Inside a vacuum interrupter, this conductor holds the stationary contact and leads 630 A, and 20 kA for 4 s, out to a brass support; each breaker has three, so 1,800 are made a year. From the support's flat face, which has a 13.5 mm hole with 9 mm of metal under a bolt's 3 mm washer, the outer face of a thin steel end cup lies at 8, a shield with a 44 mm hole at 9, and the contact's back at 67. The contact has a recess 14 wide and 3 deep, and slots that reach to 14.5 from its axis; it presses with 2,100 N, and the joints with contact and cup are made in a vacuum furnace.

Oxygen-free copper gives off little gas in the furnace or in the sealed bottle, and though it is gummy and comes off in long chips, sharp tools turn this plain shape from bar.

The neck is 28 mm, about the largest that doesn't bridge the contact's slots. Even beside the bolt hole it has some 500 mm², so 20 kA for 4 s warms it by only about 32 K. A 44 mm boss, 8 mm high, spreads the current over the support, and its shoulder gives the end cup a ring 8 mm wide to be brazed on.

An M12 thread 27 mm deep takes a 35 mm bolt, which reaches 23 mm in. The hole is blind, with 8 mm of solid copper round its thread and over 30 mm beyond its end, so the vacuum can't leak past the bolt. At the other end a spigot of 13.9 × 2.9 centres the contact with 0.1 mm for braze.

The model, in build123d:

```python
"""Fixed stem."""

from math import radians, tan
from build123d import *

PITCH = {3: 0.5, 4: 0.7, 5: 0.8, 6: 1, 8: 1.25, 10: 1.5, 12: 1.75, 20: 2.5}
TAP_DRILL = {3: 2.5, 4: 3.3, 5: 4.2, 6: 5, 8: 6.8, 10: 8.5, 12: 10.2}
DRILL_POINT = 140
BRAZE_PLAY = 0.1
ROW_Y = 150
CLAMP_GAP = 1
FIXED_Y = -ROW_Y - CLAMP_GAP  # the support's flat face, counted from the same zero as CONTACT_Y
BOSS_D = 44
BOSS_H = 8
NECK_D = 28
SPIGOT_D = 14
SPIGOT_H = 3
STEM_THREAD = 27
CONTACT_T = 8
CONTACT_Y = -76
O = (0, 0)


def outline(points, plane=Plane.XY):
    """A polygon through (x, y) or (x, y, corner radius)."""
    with BuildSketch(plane) as sketch:
        Polygon(*[p[:2] for p in points], align=None)
        for x, y, radius in (p for p in points if len(p) == 3):
            fillet(sketch.vertices().sort_by_distance((x, y, 0))[0], radius)
    return sketch.sketch


def half_section(points):
    """(radius, z) points of a round piece."""
    return outline(points, Plane.XZ)


def stepped(start, *steps, bore=0, edge=0.5, mouth=0):
    """Half section of a turned piece: each step is (diameter, z where it ends); both ends are chamfered by edge, the bore's by mouth."""
    points = []
    for d, end in steps:
        points += [(d / 2, points[-1][1] if points else start), (d / 2, end)]
    (r0, z0), (r1, z1), r = points[0], points[-1], bore / 2
    inside = [(r + mouth, z1), (r, z1 - mouth), (r, z0 + mouth), (r + mouth, z0)] if mouth else [(r, z1), (r, z0)]
    return half_section([(r0 - edge, z0), (r0, z0 + edge), *points[1:-1], (r1, z1 - edge), (r1 - edge, z1), *inside])


def drilled_depth(m, thread_depth):
    return thread_depth + 3 * PITCH[m]


def blind_thread(m, depth, z=0, way=-1):
    """Half section of a tapped hole, from its mouth at z to the drill's point."""
    core, deep = TAP_DRILL[m] / 2, drilled_depth(m, depth)
    points = [O, (m / 2, 0), (m / 2, depth), (core, depth), (core, deep), (0, deep + core / tan(radians(DRILL_POINT / 2)))]
    return half_section([(r, z + way * h) for r, h in points])


end = CONTACT_Y - CONTACT_T - FIXED_Y
with BuildPart() as stem:
    revolve(stepped(0, (BOSS_D, BOSS_H), (NECK_D, end), (SPIGOT_D - BRAZE_PLAY, end + SPIGOT_H - BRAZE_PLAY)))
    revolve(blind_thread(12, STEM_THREAD, way=1), mode=Mode.SUBTRACT)

result = stem.part
```
